- With this dial the wearer sets the lifting help of a prosthetic elbow, using the fingers of the other hand.
- It sits in a round opening of 31.8 mm in the forearm's underside, in a dish 0.6 mm below the forearm's outline, and must not stand out of the surface there, or it would catch on sleeves.
- Measured inward from the forearm's outline over the dial's middle: the drive stem, 5 mm across, ends at 3.5 mm; a retaining clip begins at 8.2 mm.
- A tolerance ring, 5 × 6 × 3 mm, joins stem and dial. It slips at 0.7 N m if the drive behind it jams; the spring there has a slipping end of its own.
- Normal winding takes 0.15 N m.
- Indoor and outdoor use, with sweat and dirt.
- Quantity: 150 a year.

Since the dial may not stand out, the fingers need something to push against inside its own outline. Three round pockets, 2.9 mm deep near the middle and 2.1 mm at the rim, leave three wings between them, about 5 mm thick at the narrowest. Near the rim, 0.15 N m takes about 11 N, and the ring slips at about 50 N.

The dial is 31 mm across, with 0.4 mm of gap all round, and at its middle its face lies 0.8 mm below the forearm's outline, 0.2 mm below the dish. The underside rises toward the wrist, and the edge of a flat dial would stand out of the dish there by up to 1 mm, which the brief forbids. So the face is a shallow cone, flat over the middle 2 mm and 1.2 mm further in at the edge, which keeps it at least 0.1 mm below the dish everywhere. Toward the elbow the edge lies deeper than the forearm's 2 mm wall, so the gap widens to about 1 mm there and lets in more dirt. Whether the dial catches on sleeves is to be tested. The pockets leave a rim of 1.2 mm and a floor of 1.5 mm. On the back, a 10 mm hub ends 1.5 mm short of the clip.

Printed PA12, dyed, makes this shape without a mould and is tough enough for the wings. The tolerance ring needs a closer bore than printing gives, so the 6 mm bore is printed at 5.8 mm and reamed 3.4 mm deep. Its end is a cone, which prints without a flat ceiling.

CAD program (FreeCAD, mm):

```python
"""Dial. Three wings for the fingers. A tolerance ring is its slip coupling: winding takes 0.15 N m, and it slips at 0.7.
Z points into the forearm, whose outline over the dial's middle lies at z = -42."""

import FreeCAD as App
import Part
from FreeCAD import Vector

DIAL_D = 31
DIAL_FACE = -41.2
DIAL_FLAT, DIAL_FALL = 2, 1.2  # the face is a cone round a small flat, so that its edge stays below the dish where the forearm rises toward the wrist
DIAL_BACK = -36.5
DIAL_HUB = -35.3

Z = Vector(0, 0, 1)
DIAL_RING = (6, 3)
DIAL_BORE = DIAL_RING[1] + 0.4

# square outer corners are chamfered
edge = 0.5
r = DIAL_D / 2
bore_r = DIAL_RING[0] / 2
drill_r = bore_r - 0.1
floor = DIAL_HUB - DIAL_BORE
rim = Vector(r, 0, DIAL_FACE + DIAL_FALL)
inward = Vector(DIAL_FLAT / 2 - r, 0, -DIAL_FALL).normalize()

outline = [
    Vector(0, 0, DIAL_FACE),
    Vector(DIAL_FLAT / 2, 0, DIAL_FACE),
    rim + inward * edge,
    rim + Z * edge,
    Vector(r, 0, DIAL_BACK - edge),
    Vector(r - edge, 0, DIAL_BACK),
    Vector(5, 0, DIAL_BACK),
    Vector(5, 0, DIAL_HUB - edge),
    Vector(5 - edge, 0, DIAL_HUB),
    # the reamed bore, with the drill's cone below it
    Vector(drill_r + edge, 0, DIAL_HUB),
    Vector(bore_r, 0, DIAL_HUB - edge + 0.1),
    Vector(bore_r, 0, floor),
    Vector(drill_r, 0, floor),
    Vector(0.1, 0, DIAL_FACE + 0.8),
    Vector(0, 0, DIAL_FACE + 0.8),
]
profile = Part.Face(Part.makePolygon(outline + outline[:1]))
dial = profile.revolve(Vector(0, 0, 0), Z, 360)

# finger pockets, which leave the three wings between them
pocket = Part.makeCylinder(10, 3.2, Vector(14.5, 0, DIAL_FACE))
limit = Part.makeCylinder(r - 1.2, 3.2, Vector(0, 0, DIAL_FACE)).rotated(Vector(0, 0, 0), Z, 180)
pocket = pocket.common(limit)
for angle in (0, 120, 240):
    dial = dial.cut(pocket.rotated(Vector(0, 0, 0), Z, angle))

result = dial
Part.show(result)
```
